Enamelled wire of 0.18 mm, wound round a motor's iron core, must not touch the sharp edges at the core's ends, so each end gets one of these parts, 600,000 a year in all. The core is 18.2 mm across with seven teeth 2.1 mm wide, slot mouths of 1.3 mm and a 3.1 mm bore; taking its end face as datum, each tooth has a pit 1.0 mm across and 0.25 mm deep at 8.05 mm radius, and at one end the shaft has a shoulder of 3.7 mm standing out 0.6 mm. At 5.75 mm the next part on the shaft must find a stop: a spacer at one end, and at the other a commutator that is timed to the slots by a dog 1.2 mm wide and 0.8 mm long; the winding reaches about 126 °C. A polyester film 0.19 mm thick lines each slot of the core and runs on through both of these parts, as far as the outer faces of their stars.

Hot wire under tension asks for a stiff plastic that keeps its shape, so I choose glass-filled PBT, moulded between two plates. One shape serves both ends and saves a mould.

A star 0.8 mm thick covers the teeth. Along them its slot walls lie flush with the iron, so the film passes straight through and keeps the wire off the edges there. Its slot mouths are 0.9 mm, narrower than the core's 1.3 mm, so the wire rides in on plastic and clears the iron tips. Its 17.9 mm diameter stays inside the core's.

Seven tapered pegs, 0.23 mm long, enter the teeth's pits and line the star up with the slots. The coils then tie it down.

A sleeve of 5 mm diameter surrounds the shaft, keeps the wire off it, and ends at 5.75 mm as the stop. A notch 1.24 mm wide in its end takes the commutator's dog with 0.04 mm of play. A recess 3.8 mm wide and 0.65 mm deep clears the shaft's shoulder.

CAD program (FreeCAD, mm):

```python
"""End insulator. A star that covers the stack's end, with a peg into each tooth's pit and a notched sleeve over the shaft."""

import math
import FreeCAD as App
import Part
from FreeCAD import Vector

DRAFT = 1
STACK_BORE = 3.1
SHOULDER_D, SHOULDER_L = 3.7, 0.6  # the stack stops on it, and all else on the stack
SLOTS = 7
PITCH = 360 / SLOTS
STACK_R = 9.1
TOOTH_W, TOOTH_NECK, SLOT_MOUTH, SLOT_ROOT, SLOT_CORNER = 2.1, 7.7, 1.3, 0.8, 0.6
LOCK_R, LOCK_D, LOCK_H = 8.05, 1, 0.25  # the pit in each tooth of the core, which takes a peg of this part
STAR_T, STAR_R, STAR_MOUTH, SLEEVE_R, SLEEVE_L = 0.8, 8.95, 0.9, 2.5, 5.75  # the wire rides in on the stars, clear of the tooth tips
DOG_W, DOG_L, DOG_PLAY = 1.2, 0.8, 0.04  # enters a notch of the insulator, and times the bars to the slots within a degree


def lean(length, angle=DRAFT):
    return length * math.tan(math.radians(angle))


def polar(r, angle):
    return r * math.cos(math.radians(angle)), r * math.sin(math.radians(angle))


def over_teeth(r):
    return [polar(r, 90 + (k + 0.5) * PITCH) for k in range(SLOTS)]


def both_sides(half):
    """An outline that is symmetric about its second axis, from the corners of one half."""
    return [*half, *((-c[0], *c[1:]) for c in reversed(half) if c[0])]


def outline(corners):
    """A face through corners (u, v) or (u, v, radius)."""
    points = [Vector(c[0], c[1], 0) for c in corners]
    arcs, ends = [], []
    for i, (corner, p) in enumerate(zip(corners, points)):
        if len(corner) == 2:
            arcs.append(None)
            ends.append((p, p))
            continue
        radius = corner[2]
        back = (points[i - 1] - p).normalize()
        ahead = (points[(i + 1) % len(points)] - p).normalize()
        half = back.getAngle(ahead) / 2
        reach = radius / math.tan(half)
        start, end = p + back * reach, p + ahead * reach
        middle = p + (back + ahead).normalize() * (radius / math.sin(half) - radius)
        arcs.append(Part.Arc(start, middle, end).toShape())
        ends.append((start, end))
    edges = []
    for i, arc in enumerate(arcs):
        if arc:
            edges.append(arc)
        edges.append(Part.LineSegment(ends[i][1], ends[(i + 1) % len(ends)][0]).toShape())
    return Part.Face(Part.Wire(edges))


def turned(corners):
    """A solid of revolution about Z, from corners (r, z) or (r, z, radius)."""
    face = outline(corners)
    face.rotate(Vector(0, 0, 0), Vector(1, 0, 0), 90)
    return face.revolve(Vector(0, 0, 0), Vector(0, 0, 1), 360)


def by_tooth(along, off):
    """A point in the slot on +y, measured along the tooth beside it and off that tooth's middle."""
    s, c = math.sin(math.radians(PITCH / 2)), math.cos(math.radians(PITCH / 2))
    return along * s - off * c, along * c + off * s


def slot_wall(inset=0):
    """Root and corner of the slot on +y, moved inward by inset."""
    off = TOOTH_W / 2 + inset
    return [(0, off / math.sin(math.radians(PITCH / 2)), SLOT_ROOT - inset), (*by_tooth(TOOTH_NECK - inset, off), SLOT_CORNER - inset)]


def slot_lip(mouth, inset=0):
    """Where the underside of the tooth's head reaches a mouth of this width."""
    half = math.radians(PITCH / 2)
    return mouth / 2, (TOOTH_NECK - inset - mouth / 2 * math.sin(half)) / math.cos(half)


def slot_corners(mouth=SLOT_MOUTH):
    return both_sides([*slot_wall(), (*slot_lip(mouth), 0.25), (mouth / 2, STACK_R + 0.4)])


def star(radius, thickness, mouth=SLOT_MOUTH):
    disc = Part.makeCylinder(radius, thickness).cut(Part.makeCylinder(STACK_BORE / 2, thickness))
    slot = outline(slot_corners(mouth)).extrude(Vector(0, 0, thickness))
    return disc.cut([slot.rotated(Vector(0, 0, 0), Vector(0, 0, 1), k * PITCH) for k in range(SLOTS)])


bore, room, deep = STACK_BORE / 2, SHOULDER_D / 2 + 0.05, SHOULDER_L + 0.05
insulator = star(STAR_R, STAR_T, STAR_MOUTH)
sleeve = [(bore, 0), (SLEEVE_R + 0.7, 0), (SLEEVE_R + 0.7, STAR_T), (SLEEVE_R + lean(SLEEVE_L), STAR_T, 0.4), (SLEEVE_R, SLEEVE_L), (bore, SLEEVE_L)]
insulator = insulator.fuse(turned(sleeve)).removeSplitter()
insulator = insulator.cut(turned([(0, 0), (room + 0.05, 0), (room, deep), (bore, deep + 0.3), (0, deep + 0.3)]))
notch_w = DOG_W + DOG_PLAY
insulator = insulator.cut(Part.makeBox(notch_w, STAR_R, SLEEVE_L, Vector(-notch_w / 2, 0, SLEEVE_L - DOG_L - 0.1)))
peg_h = LOCK_H - 0.02
pegs = [Part.makeCone(LOCK_D / 2 - 0.08, LOCK_D / 2 - 0.01, peg_h, Vector(x, y, -peg_h)) for x, y in over_teeth(LOCK_R)]
insulator = insulator.multiFuse(pegs).removeSplitter()

result = insulator
Part.show(result)
```
